Datum: the case's underside, on its centre line at the front face; x right, y back, z up.

- Job: catch leaks under a cooling unit's pipework and carry the wet equipment, 80 kg filled.
- Lies on a 1.5 mm case floor over two rails with 370 mm free between them.
- Room: x ±210.4, y 33 to 1,037. The wet joints that it must catch lie between y 50 and 1,031.
- A heat exchanger stands flat on the pan's floor from x = -203 rightwards.
- Six M3 screws come up through the case floor at x = -190 and 170, y = 130, 470 and 1,010.
- A 12 mm drain tube, bore 10, leaves rearwards at x = -110.
- A filter lid, 122 mm across, reaches in from the right to x = 200; its axis is at y = 322, z = 75. Its seam must drip into the pan.
- Water and glycol; 400 a year.

The pan must stay watertight and stiff. I fold it from 3.04 mm 304 sheet and weld the corners. Over the 370 mm span, 80 kg bends this floor by about 1.1 mm; half the thickness would give eight times that.

It measures 419 × 994 mm, with walls 18.4 mm high inside. The 3 mm inner bend ends at x = -203.9, so the exchanger stands on flat floor.

The right wall has a round cut of 62 mm radius about the lid's axis. The lid passes over it, and its seam at x = 200 lies inside the wall. The cut leaves 8.4 mm of wall, which is where the pan overflows if the drain blocks.

The drain hole is 12.2 mm, centred 5 mm above the floor, so the tube's bore is level with it. The six 4.2 mm floor holes take closed clinch nuts, which keep the water in.

The part in OpenSCAD (millimetres):

```openscad
// Drip pan.

$fn = 96;

T = 1.52;
PAN_T = 3.04;
CLINCH_HOLE = 4.2;  // M3
FILTER_Y = 322;
LOOP_Z = 75;
LID_BODY = 122;
LINE_D = 12;
LINE_WALL = 1;
PAN_X0 = -210;
PAN_X1 = 209;
PAN_Y0 = 40;
PAN_Y1 = 1034;
PAN_TOP = 23;
DECK = T + PAN_T;
PAN_SCREWS = [for (x = [-190, 170], y = [130, 470, 1010]) [x, y]];
DRAIN_X = -110;
DRAIN_HOLE = 12.2;
DRAIN_Z = DECK + LINE_D / 2 - LINE_WALL;  // the spigot's bore is level with the pan's floor
EPS = 0.1;

function arc(center, r, start, end, steps = $fn / 4) =
    [for (i = [0 : steps]) let (t = start + (end - start) * i / steps) center + r * [cos(t), sin(t)]];

// A blind hole with the drill's point.
module drilled(d, depth) {
    rotate_extrude()
        polygon([[0, -EPS], [d / 2, -EPS], [d / 2, depth], [0, depth + d / 2 * tan(31)]]);
}

module channel_profile(a, b, corner) {
    left = [a + corner, T + corner];
    right = [b - corner, T + corner];
    polygon(concat(
        [[a, PAN_TOP]],
        arc(left, corner, 180, 270),
        arc(right, corner, 270, 360),
        [[b, PAN_TOP], [b - PAN_T, PAN_TOP]],
        arc(right, corner - PAN_T, 360, 270),
        arc(left, corner - PAN_T, 270, 180),
        [[a + PAN_T, PAN_TOP]]
    ));
}

// One folded channel, drawn across from a to b and running from start to end.
module channel(a, b, start, end) {
    half = PAN_T / 2;
    corner = 2 * PAN_T;
    middle = (PAN_TOP + T + corner) / 2;

    translate([0, 0, start + corner])
        linear_extrude(end - start - 2 * corner)
            channel_profile(a, b, corner);

    // the walls reach on into the corners
    translate([0, 0, start + PAN_T + 0.3])
        linear_extrude(end - start - 2 * (PAN_T + 0.3))
            for (x = [a + half, b - half])
                translate([x, middle])
                    square([PAN_T, PAN_TOP - T - corner], center = true);
}

// It also stiffens the floor. The corners are welded shut after folding; their beads aren't drawn
module folded_pan() {
    difference() {
        union() {
            rotate([90, 0, 0])
                channel(PAN_X0, PAN_X1, -PAN_Y1, -PAN_Y0);
            rotate([90, 0, 90])
                channel(PAN_Y0, PAN_Y1, PAN_X0, PAN_X1);
        }
        // the filter lid reaches in over the wall, so that its seam lies above the pan
        translate([PAN_X1, FILTER_Y, LOOP_Z])
            rotate([0, 90, 0])
                cylinder(r = LID_BODY / 2 + 1, h = 4 * PAN_T, center = true, $fn = 360);
    }
}

module screw_holes() {
    for (p = PAN_SCREWS)
        translate(p)
            cylinder(d = CLINCH_HOLE, h = 2 * DECK);
}

module drain() {
    translate([DRAIN_X, PAN_Y1, DRAIN_Z])
        rotate([90, 0, 0])
            drilled(DRAIN_HOLE, 2 * PAN_T);
}

difference() {
    folded_pan();
    screw_holes();
    drain();
}
```
